A sealed servo moves the right tail surface of a drone, and this piece holds it in the fin's underside so that both come out together. Datum is the servo's shaft in the plane under its flange: u points into the fin, v aft, w up. The opening is 40.5 by 55.5, centred on u 6, v -9.5, and the fin's outer face there lies at w -11.5 in front and -9.1 behind. Two pillars in the fin end at w 1.5, at u 11 and v -32 and 12.5, and take 2.2 x 6.5 mm tapping screws from below. The servo's body is 15 wide, from v -27.5 to 8, and reaches to u 21. Its flange takes the same screws at v -31.3 and 11.8. The arm, 7 wide between u -9 and -12, points down through the underside and swings 25° each way. Stalled, the servo gives 2 N m. Output is 150 a year, for use in rain and frost.

A stalled servo twists its flange with 2 N m, which over holes 43 mm apart is 46 N a screw. Nylon takes that easily if the screws have depth, so the flange seats on two posts 6 mm thick, with 1.7 mm pilot holes right through.

The base is a piece of the fin's own surface, 40 x 55 mm, with 0.25 mm clearance all round. Its outside follows the aerofoil and its inside is flat, so it is thicker in front than behind. The servo's body sinks 0.5 mm into it, because the fin has little height to spare.

Two 7.5 mm pillars meet those in the fin. The screw heads go up inside them, through 4.7 mm counterbores, and clamp the last 2 mm, so no screw head stands out in the airflow. A slot of 5 x 24 mm lets the arm swing.

I sinter it in PA12 and paint it. Curved skin, posts and pillars come out as one piece, and no mould is needed.

The model, in FreeCAD:

```python
"""Right servo carrier. The brief's datum lies at x -551, y 1087, z 0 here; u runs along -x, v along y and w along z."""

import math
import FreeCAD as App
import Part
from FreeCAD import Vector

SEAM = 0.09  # from a formed shell's rim to its parting
TAIL_LE, TAIL_SWEEP, TAIL_TE, TAIL_THICK, TAIL_WALL = 1046, -0.15, 1184, 0.049, 0.7
TAIL_CURVE = (0.34, 2, 1.9, 1)
PANEL_FOOT = 534
END_GAP = 1
RUDDER_FOOT, RUDDER_Y = 550, 1142
LINK = 55
SERVO_CASE, SERVO_HOLES = (15, -27.5, 8, -21, 8), (-31.3, 11.8)
CARRIER, CARRIER_AT, CARRIER_SEAT, CARRIER_SCREWS = (40, 55), (557, 1077.5), 1.5, [(562, 1055), (562, 1099.5)]  # under each fin


def sin(angle):
    return math.sin(math.radians(angle))


def cos(angle):
    return math.cos(math.radians(angle))


def block(x0, x1, y0, y1, z0, z1, place=App.Placement()):
    box = Part.makeBox(x1 - x0, y1 - y0, z1 - z0, Vector(x0, y0, z0))
    return box.transformed(place.toMatrix())


def root_of(f, low, high):
    for _ in range(32):
        middle = (low + high) / 2
        low, high = (middle, high) if f(middle) < 0 else (low, middle)
    return low


def quadrant(p, q, count):
    """Points on a^p + b^q = 1, from (0, 1) to (1, 0)."""
    turns = [90 * k / count for k in range(1, count)]
    reach = [root_of(lambda r: (r * sin(t)) ** p + (r * cos(t)) ** q - 1, 0, 1.5) for t in turns]
    return [(0, 1), *((r * sin(t), r * cos(t)) for r, t in zip(reach, turns)), (1, 0)]


def contour(le, te, crest_z, curve):
    """One side of an aerofoil, as (y, z) from the leading to the trailing edge."""
    share, n, p, q = curve
    crest = le[0] + share * (te[0] - le[0])
    nose = [(crest + (le[0] - crest) * a, le[1] + (crest_z - le[1]) * b) for a, b in quadrant(n, n, 14)[:0:-1]]
    return nose + [(crest + (te[0] - crest) * a, te[1] + (crest_z - te[1]) * b) for a, b in quadrant(p, q, 16)]


def grown(line, by):
    """A lower contour across x, moved out along its normals; its leading edge keeps its height."""
    ways = [line[min(k + 1, len(line) - 1)] - line[max(k - 1, 0)] for k in range(len(line))]
    return [line[0] - Vector(0, by, 0), *(p + Vector(0, t.z, -t.y).normalize() * by for p, t in zip(line[1:], ways[1:]))]


def tail_line(x):
    """The underside of the fin's section at x."""
    le = TAIL_LE + TAIL_SWEEP * x
    points = contour((le, -SEAM), (TAIL_TE, -SEAM), -TAIL_THICK * (TAIL_TE - le), TAIL_CURVE)
    return [Vector(x, y, z) for y, z in points]


def foil_solid(x0, x1, by, top):
    """The room above the fin's underside, up to a flat top."""
    sections = [grown(tail_line(x), by) for x in (x0, x1)]
    run = [0.0]
    for a, b in zip(sections[0], sections[0][1:]):
        run.append(run[-1] + math.sqrt((b - a).Length))
    wires = []
    for points in sections:
        curve = Part.BSplineCurve()
        curve.interpolate(Points=points, Parameters=run)
        start, end = points[0], points[-1]
        rest = Part.makePolygon([end, Vector(end.x, end.y, top), Vector(start.x, start.y, top), start])
        wires.append(Part.Wire([curve.toShape(), *rest.Edges]))
    return Part.makeLoft(wires, True, True)


def spots(points):
    return [App.Placement(Vector(x, y, 0), App.Rotation()) for x, y in points]


def peg(place, d, z0, z1):
    return Part.makeCylinder(d / 2, z1 - z0, Vector(0, 0, z0)).transformed(place.toMatrix())


def servo_seat(place):
    """The room and pilot holes for a servo, and the slot for its arm."""
    holes = [place * App.Placement(Vector(0, y, 0), App.Rotation()) for y in SERVO_HOLES]
    return [
        block(-7.7, 7.7, SERVO_CASE[1] - 0.2, SERVO_CASE[2] + 0.2, -23, 8.5, place),
        block(-30, 30, -12, 12, 8, 13, place),
        *(peg(hole, 1.7, -7, 0.1) for hole in holes),
    ]


TAIL_SERVO = App.Placement(Vector(RUDDER_FOOT + END_GAP, RUDDER_Y - LINK, 0), App.Rotation(Vector(0, 1, 0), -90))


def make_left_servo_carrier():
    """A piece of the fin's underside that carries the ruddervator's servo, and comes out with it."""
    span, wall = (PANEL_FOOT, CARRIER_AT[0] + CARRIER[0]), RUDDER_FOOT + END_GAP
    x, y = CARRIER_AT
    length, width = CARRIER
    plate = block(x - length / 2, x + length / 2, y - width / 2, y + width / 2, -20, -7)
    plate = plate.makeFillet(3, [e for e in plate.Edges if e.BoundBox.ZLength > 12])
    part = plate.fuse([
        block(wall, wall + 6, y - width / 2 + 1, y + width / 2 - 1, -8, 3.5),
        *(peg(place, 7.5, -8, CARRIER_SEAT) for place in spots(CARRIER_SCREWS)),
    ]).removeSplitter()
    part = part.common(foil_solid(*span, TAIL_WALL, 10))
    screws = [peg(place, d, -20, top) for place in spots(CARRIER_SCREWS) for d, top in ((2.5, 5), (4.7, CARRIER_SEAT - 2))]
    return part.cut(servo_seat(TAIL_SERVO) + screws).removeSplitter()


left = make_left_servo_carrier()

result = left.mirror(Vector(0, 0, 0), Vector(1, 0, 0))
Part.show(result)
```
